The moving plate of a spring-applied brake is pressed on a friction disc by springs and drawn back 0.15 mm by a ring magnet. The magnet's face is 68.9 mm outside and 40 mm inside, with a coil groove from 46 to 56 mm; six springs of 34 N push on a 62 mm circle at 30°, 90° and so on, and three fixed posts of 5.5 mm stand on the same circle at 0°, 120° and 240° to take the 1.9 N m that one face of the disc, rubbing between 49.5 and 55.5 mm, puts into the plate. Two 1 mm leads pass the rim at 180°, within 4 mm of that line and 31 mm or more from the axis; about 6 mm of thickness is free, and 5,000 plates are wanted each year.

The plate has to carry flux and lie flat, so it is mild steel S235, blanked from 5 mm strip and ground on both faces to 4.8 mm. The grinding matters because the thickness enters directly into a stroke of only 0.15 mm.

Flux enters over the magnet's inner pole, about 405 mm², and crosses the plate at the groove's edge through π × 46 × 4.8 = 694 mm². The plate therefore does not choke the magnet.

The ring is 68.5 mm outside and 40 mm inside, like the pole face. Three notches 5.8 mm wide, open at the rim, slide on the posts with 0.15 mm on each side. Each notch takes about 20 N at full braking torque. A slot 12 mm wide at 180° lets the leads by.

The part in OpenSCAD (millimetres):

```openscad
// Brake armature. Three notches slide on the fixed posts and hand them the braking torque.

$fn = 192;

BRAKE_D = 69;
BRAKE_BORE = 40;
BRAKE_PCD = 62;
LEAD_SLOT_W = 12;
LEAD_SLOT_FROM = 27.9;
LEAD_SLOT_R = 3;
ARMATURE_T = 4.8;
BRAKE_RING_D = 68.5;  // the armature's outside
SPACER_NOTCH = 5.8;
NOTCH_PCD = BRAKE_PCD - 0.6;

// The slot in the brake's rim that passes its leads.
module lead_slot() {
    hull() {
        for (side = [-1, 1])
            translate([-LEAD_SLOT_FROM - LEAD_SLOT_R, side * (LEAD_SLOT_W / 2 - LEAD_SLOT_R)])
                circle(r = LEAD_SLOT_R);
        translate([-BRAKE_D / 2 - 2, -LEAD_SLOT_W / 2])
            square([1, LEAD_SLOT_W]);
    }
}

module spacer_notch() {
    hull()
        for (x = [0, SPACER_NOTCH])
            translate([NOTCH_PCD / 2 + x, 0])
                circle(d = SPACER_NOTCH);
}

linear_extrude(height = ARMATURE_T)
    difference() {
        circle(d = BRAKE_RING_D);
        circle(d = BRAKE_BORE);
        lead_slot();
        for (angle = [0, 120, 240])
            rotate(angle)
                spacer_notch();
    }
```
